This is the body of a sealed model-car servo, between two covers of 40.6 × 20.4 mm, R2.2. Datum: middle of the lower face, z up; the upper face is at z 25.

- A gear deck, 38.2 × 18 mm, R1.6, rests at z 21.5. From it hang a motor, 17 × 20 mm, at x 8.95, shedding 4 W, and a potentiometer at x −9.9, 11 × 10 mm, with screw ears that need 3.4 × 17.2 mm.
- A 1 mm board presses up at z 1.2, with live copper at x −3 to 4, |y| under 5.
- Four 2 mm screws pass through at (±17.4, ±7.3). M1.6 screws enter from both ends at (−2.9, ±7.9), at least 3.5 mm deep, pulling 150 N.
- A 0.6 mm sealing cord round each joint is pressed to 0.45 mm; the upper cover stands 0.1 mm off. The deck backs the upper cord, and the lower cover's lip, 38.1 × 17.9 mm and 1.05 mm high, enters the case and backs the lower one.
- The lead's grommet, 6.8 × 2.6 mm, leaves the −x wall at the lower face.

IP67, splashed with mud; 20,000 a year.

Heat decides the material: 4 W must leave a closed box, so the case is aluminium and wraps the motor in a 17.5 mm cradle, 0.25 mm clear for paste and open only toward the near end wall. The section is constant over 25 mm, which suits an extrusion in 6063. It has no draft, so the cradle stays close along the whole motor. An extruded opening of this size commonly varies by ±0.2 mm or more, which is all the clearance that a 17.2 mm cradle would have across the motor, and the motor could jam. At 17.5 mm, 0.3 mm is left when the opening comes out 0.2 mm small; 0.25 mm of paste at 1 W/(m K) still passes the 4 W at a cost of about 1 K.

Walls are 1.4 mm. The long screws run in 2.3 mm channels with 1.5 mm slits, since closed holes would need slender cores in the die.

Milling then adds a 3.5 mm pocket for the deck, a 1.2 mm one for the board and the lower cover's lip, the grommet's notch, and rebates 0.35 and 0.45 mm deep for the cords. The upper rebate is shallower by the cover's 0.1 mm gap. The cradle is cut back 0.4 mm over the live copper.

M1.6 threads are tapped 4.8 mm deep. At 3.5 mm engaged, 150 N gives 150 / (π × 1.6 × 3.5) = 9 MPa. The case is anodised against mud and water.

The part in build123d (millimetres):

```python
"""Middle case. Origin: the middle of the face toward the bottom cover."""

import math
from collections import namedtuple
from build123d import *

LENGTH, WIDTH, CORNER = 40.6, 20.4, 2.2
CASE_H = 25
WALL = 1.2
ROOM_L, ROOM_W, ROOM_R = LENGTH - 2 * WALL, WIDTH - 2 * WALL, 1.6  # the register of both case joints
POCKET_PLAY = 0.1
RIM_GAP = 0.1  # the gear cover stands off the case's rim, so that its six screws clamp the deck
OUTPUT_X = -9.9
SIDE_X, SIDE_Y = -2.9, 7.9
SIDE_SCREWS = [(SIDE_X, SIDE_Y), (SIDE_X, -SIDE_Y)]
SMALL_THREAD = 1.6
SMALL_DRILL = 1.25
SMALL_THREAD_L = 4.8
SMALL_HOLE_L = 6.2
SIDE_BOSS_D = 3.4
CORNER_X, CORNER_Y = 17.4, 7.3
CORNER_SCREWS = [(i * CORNER_X, j * CORNER_Y) for i in (-1, 1) for j in (-1, 1)]
LONG_CLEAR = 2.3
REBATE_W = 0.75
REBATE_H = 0.45


class Gear(namedtuple("Gear", "module teeth shift backlash addendum")):
    @property
    def pitch_r(self):
        return self.module * self.teeth / 2

    @property
    def tip_r(self):
        return self.pitch_r + self.module * (self.addendum + self.shift)

    @property
    def root_r(self):
        return self.pitch_r - self.module * (1.25 - self.shift)


def gear_pair(module, pinion_teeth, wheel_teeth, backlash):
    """A pinion with shortened tips and its wheel, shifted equally both ways; each is thinned by half the mesh's backlash."""
    return Gear(module, pinion_teeth, SHIFT, backlash / 2, PINION_ADDENDUM), Gear(module, wheel_teeth, -SHIFT, backlash / 2, 1)


SHIFT = 0.45
PINION_ADDENDUM = 0.85
FINE, COARSE = 0.3, 0.5  # modules
MOTOR_PINION, FIRST_WHEEL = gear_pair(FINE, 9, 45, 0.06)
THIRD_PINION, OUTPUT_WHEEL = gear_pair(COARSE, 10, 33, 0.02)
CENTRE_X = OUTPUT_X + OUTPUT_WHEEL.pitch_r + THIRD_PINION.pitch_r
MOTOR_X = CENTRE_X + FIRST_WHEEL.pitch_r + MOTOR_PINION.pitch_r
CASE_WALL, CRADLE_D, POST_D, POST_SLIT, PROFILE_R = 1.4, 17.5, 4.8, 1.5, 0.5  # the cradle clears the 17 mm motor even where the extrusion comes out small
LEDGE_X, LEDGE_Y = -13.6, 6.6  # the board bears here
DECK_POCKET, BOARD_POCKET, CRADLE_RELIEF, CRADLE_RELIEF_W = 3.5, 1.2, 0.4, 11
NOTCH_W = 6.8
NOTCH_H = 2.6
NOTCH_R = 1


def level(z):
    return Plane.XY.offset(z)


def discs(z, places, d):
    with BuildSketch(level(z)) as sketch:
        with Locations(*places):
            Circle(d / 2)
    return sketch.sketch


def room(z, grow=0):
    """The outline of the register, grown all round."""
    with BuildSketch(level(z)) as sketch:
        RectangleRounded(ROOM_L + 2 * grow, ROOM_W + 2 * grow, ROOM_R + grow)
    return sketch.sketch


def side_notches(z, d):
    """A U round each side screw, open toward its long side."""
    with BuildSketch(level(z)) as sketch:
        with Locations(*[(x, y + math.copysign(d, y)) for x, y in SIDE_SCREWS]):
            SlotCenterToCenter(2 * d, d, rotation=90)
    return sketch.sketch


def screw_bosses(z, corner_d, side_d, grow):
    """A boss at each case screw, run out into the walls and trimmed to the register."""
    with BuildSketch(level(z)) as sketch:
        with Locations(*[(x + math.copysign(corner_d / 2, x), y + math.copysign(corner_d / 2, y)) for x, y in CORNER_SCREWS]):
            RectangleRounded(2 * corner_d, 2 * corner_d, corner_d / 2)
        add(side_notches(0, side_d))
        add(room(0, grow), mode=Mode.INTERSECT)
    return sketch.sketch


def sharp_corners(sketch):
    """The vertices at which two edges meet at an angle."""
    def bend(v):
        a, b = [e % end for e in sketch.edges() for end in (0, 1) if (e @ end - Vector(v)).length < 1e-4]
        return a.cross(b).length

    return [v for v in sketch.vertices() if bend(v) > 0.1]


def case_profile():
    """The extruded section: a cradle for the motor, open channels for the long screws, ledges and two screw bosses."""
    inner_l, inner_w = LENGTH - 2 * CASE_WALL, WIDTH - 2 * CASE_WALL
    with BuildSketch() as hollow:
        Rectangle(inner_l, inner_w)
        with Locations((MOTOR_X, 0)):
            Circle(CRADLE_D / 2 + CASE_WALL, mode=Mode.SUBTRACT)
            Rectangle(LENGTH, WIDTH, align=(Align.MIN, Align.CENTER), mode=Mode.SUBTRACT)
        add(screw_bosses(0, POST_D, SIDE_BOSS_D, WALL), mode=Mode.SUBTRACT)
        with Locations((LEDGE_X - POST_D / 2, LEDGE_Y + POST_D / 2), (LEDGE_X - POST_D / 2, -LEDGE_Y - POST_D / 2)):
            Rectangle(POST_D, POST_D, mode=Mode.SUBTRACT)
        fillet(sharp_corners(hollow), PROFILE_R)
    with BuildSketch() as cradle:
        with Locations((MOTOR_X, 0)):
            Circle(CRADLE_D / 2)
            Rectangle(inner_l / 2 - MOTOR_X, 2 * CORNER_Y - POST_D, align=(Align.MIN, Align.CENTER))
        fillet(sharp_corners(cradle), PROFILE_R)
    with BuildSketch() as profile:
        RectangleRounded(LENGTH, WIDTH, CORNER)
        add([hollow.sketch, cradle.sketch], mode=Mode.SUBTRACT)
        with Locations(*CORNER_SCREWS):
            Circle(LONG_CLEAR / 2, mode=Mode.SUBTRACT)
        with Locations(*[(x, y - math.copysign(POST_D / 2, y)) for x, y in CORNER_SCREWS]):
            Rectangle(POST_SLIT, POST_D, mode=Mode.SUBTRACT)
    return profile.sketch


def notch(plane, width, low, high, r=NOTCH_R):
    """The outline of the lead's notch and of the grommet in it: square below, round-cornered above."""
    with BuildSketch(plane) as sketch:
        with Locations((0, low)):
            Rectangle(width, high - low, align=(Align.CENTER, Align.MIN))
        fillet(sketch.vertices().group_by(Axis.Y)[-1], r)
    return sketch.sketch


with BuildPart() as case:
    extrude(case_profile(), CASE_H)
    # a pocket and a rebate for the case ring at each end
    for face, way, depth, rebate in ((0, 1, BOARD_POCKET, REBATE_H), (CASE_H, -1, DECK_POCKET, REBATE_H - RIM_GAP)):
        extrude(room(face, POCKET_PLAY), way * depth, mode=Mode.SUBTRACT)
        extrude(room(face, REBATE_W), way * rebate, mode=Mode.SUBTRACT)
        extrude(discs(face + way * depth, SIDE_SCREWS, SMALL_THREAD), way * SMALL_THREAD_L, mode=Mode.SUBTRACT)
        extrude(discs(face + way * depth, SIDE_SCREWS, SMALL_DRILL), way * SMALL_HOLE_L, mode=Mode.SUBTRACT)
    # the cradle stands back from the board's live vias
    with BuildSketch(level(BOARD_POCKET)):
        with Locations((MOTOR_X - CRADLE_D / 2, 0)):
            Rectangle(CRADLE_D / 2, CRADLE_RELIEF_W)
    extrude(amount=CRADLE_RELIEF, mode=Mode.SUBTRACT)
    # open notch for the grommet
    extrude(notch(Plane.YZ.offset(-LENGTH / 2), NOTCH_W, 0, NOTCH_H), CASE_WALL, mode=Mode.SUBTRACT)

result = case.part
```
